- Two of these, side by side, make a wheel on which a small robot's track runs.
- Track links of 9 mm pitch lie round the wheel with their pins 18.3 mm from the axle. Their flat inner face is 1.7 mm nearer to the axle than the line between two pins.
- Each disc has a smooth land to run on, from 4.45 to 7.5 mm off the track's middle. Guide horns stand inside it and tooth openings lie outside; with the track centred, the disc must touch neither.
- A hub carries the disc on a spigot 10.8 in diameter and 1.5 long.
- Three tapped M3 spacers join the pair, 8.7 mm from the axle, 120° apart.
- Load: 35 N on a pair.
- Drips of salt buffer.
- 80 a year.

The links settle the radius. A link's middle lies √(18.3² − 4.5²) = 17.7 mm from the axle at pin height, and its face is 1.7 mm nearer, which gives 16.0 mm. The disc is therefore 32 mm across with a plain round edge.

It is laser cut from 1.5 mm stainless 304, as thick as the spigot is long. Centred at 6 mm from the track's middle, it has 0.8 mm to the horns and 0.75 mm to the tooth openings.

The 11 mm bore leaves 0.1 mm all round the spigot, enough to slip on without machining after the laser. Three 3.2 mm holes take the screws. Three windows lighten the disc, leaving a 3 mm rim joined by spokes that run out through the screw holes.

The model, in CadQuery:

```python
"""Idler disc."""

import math
import cadquery as cq

SHEET = 1.5
M3_CLEAR = 3.2
IDLER_R = 16
RIM_W = 3
SPOKE_FLAT = 7.3  # the three-cornered middle of each disc, from the axis
SPACER_R = 8.7
DISC_HOLE = 11


def polar(r, degrees, about=(0, 0)):
    return (about[0] + r * math.cos(math.radians(degrees)), about[1] + r * math.sin(math.radians(degrees)))


SPACERS = [polar(SPACER_R, a) for a in (0, 120, 240)]


def spoked(rim_r):
    """The three windows and three screw holes of a wheel disc."""
    middle = cq.Workplane("XY").polygon(3, 2 * SPOKE_FLAT / math.cos(math.radians(60))).extrude(SHEET)
    screws = cq.Workplane("XY").pushPoints(SPACERS).circle(M3_CLEAR / 2).extrude(SHEET)
    return (
        cq.Workplane("XY")
        .circle(rim_r - RIM_W)
        .extrude(SHEET)
        .cut(middle)
        .edges("|Z")
        .fillet(0.9)
        .union(screws)
    )


windows = spoked(IDLER_R)
disc = (
    cq.Workplane("XY")
    .circle(IDLER_R)
    .circle(DISC_HOLE / 2)
    .extrude(SHEET)
    .cut(windows)
)

result = disc
```
